- Soft stop at the end of a linear slide's travel. Sizes in mm from the axis of the post that holds it.
- Post: 10 across and 6 high, its top 1.5 flared to 11, on a flat floor. The stop must hold on it without glue.
- A moving nose, 20 wide, arrives at x 24. It reaches down to 1.8 above the floor.
- A flat roof moves with the nose, 7.1 above the floor, and reaches 19 past its face.
- Blows: 0.4 J with a motor still pushing 48 N, and at worst 1.9 J from a falling load. Force at most 750 N; squeeze under 9.
- Room: 24 wide; 9 behind the post's axis.
- Indoors, with traces of oil.
- 1,600 a year.

The stop must take 1.9 J in less than 9 mm without passing 750 N. A flat pad cut from polyurethane sheet needs no mould, and it stands oil. But 6 mm thick and in 90 Shore A, as drawn, it is too stiff.

The pad is 32 × 18 mm. Between the post and the struck face lie 19 mm of rubber. With a modulus of about 18 MPa, 18 × 18 × 6 / 19 gives roughly 100 N/mm for a small squeeze. At that rate 1.9 J would squeeze it 6.2 mm with 620 N. But that is a third of its length, and rubber stiffens on the way: with a stress of modulus / 3 × (1/λ² − λ), λ being the share of the length that is left, 1.9 J takes 5.4 mm and about 800 N, 50 N too many. A softer sheet alone is not enough. In 85 Shore A, about 13 MPa, the same sum gives 6.2 mm and about 720 N, but the pad then swells to 6 / √0.67 = 7.3 mm, and the roof is at 7.1. Once the roof holds it, the stress is modulus / 3 × (0.714/λ³ − λ), 0.714 being (6 / 7.1)², and the force reaches about 780 N. The sheet must therefore be 85 Shore A and 5 mm thick before pads are cut. 1.9 J then squeezes it 6.7 mm with about 680 N, and the driven blow about 4.0 mm with 320 N. It swells to 6.2 mm at most, clear of the roof. The modulus is an estimate, so both are to be tested.

The 5 mm thickness leaves 2.1 mm under the moving roof, which stops the pad if it begins to buckle. The nose meets only its upper 3.2 mm, so the test must also show that the pad doesn't slip under the nose. The 9.6 mm hole is stretched onto the 10 mm stem and closes below the flare. Behind the post's axis 8 mm remain, enough to hold the ring together.

The model, in build123d:

```python
"""Buffer. Polyurethane sheet, to be 5 mm thick instead of 6, and 85 Shore A instead of 90; it is struck at +x. The driven blow then squeezes it about 4.0 mm, the falling load 6.7 mm."""

from build123d import *

BLOCK_R = 1
BUFFER_L, BUFFER_W, BUFFER_H, BUFFER_REACH, BUFFER_BORE = 32, 18, 6, 24, 9.6  # the reach is from the post's axis to the striking face

with BuildPart() as buffer:
    with BuildSketch():
        with Locations((BUFFER_REACH - BUFFER_L / 2, 0)):
            RectangleRounded(BUFFER_L, BUFFER_W, BLOCK_R)
    extrude(amount=BUFFER_H)
    Hole(BUFFER_BORE / 2)

result = buffer.part
```
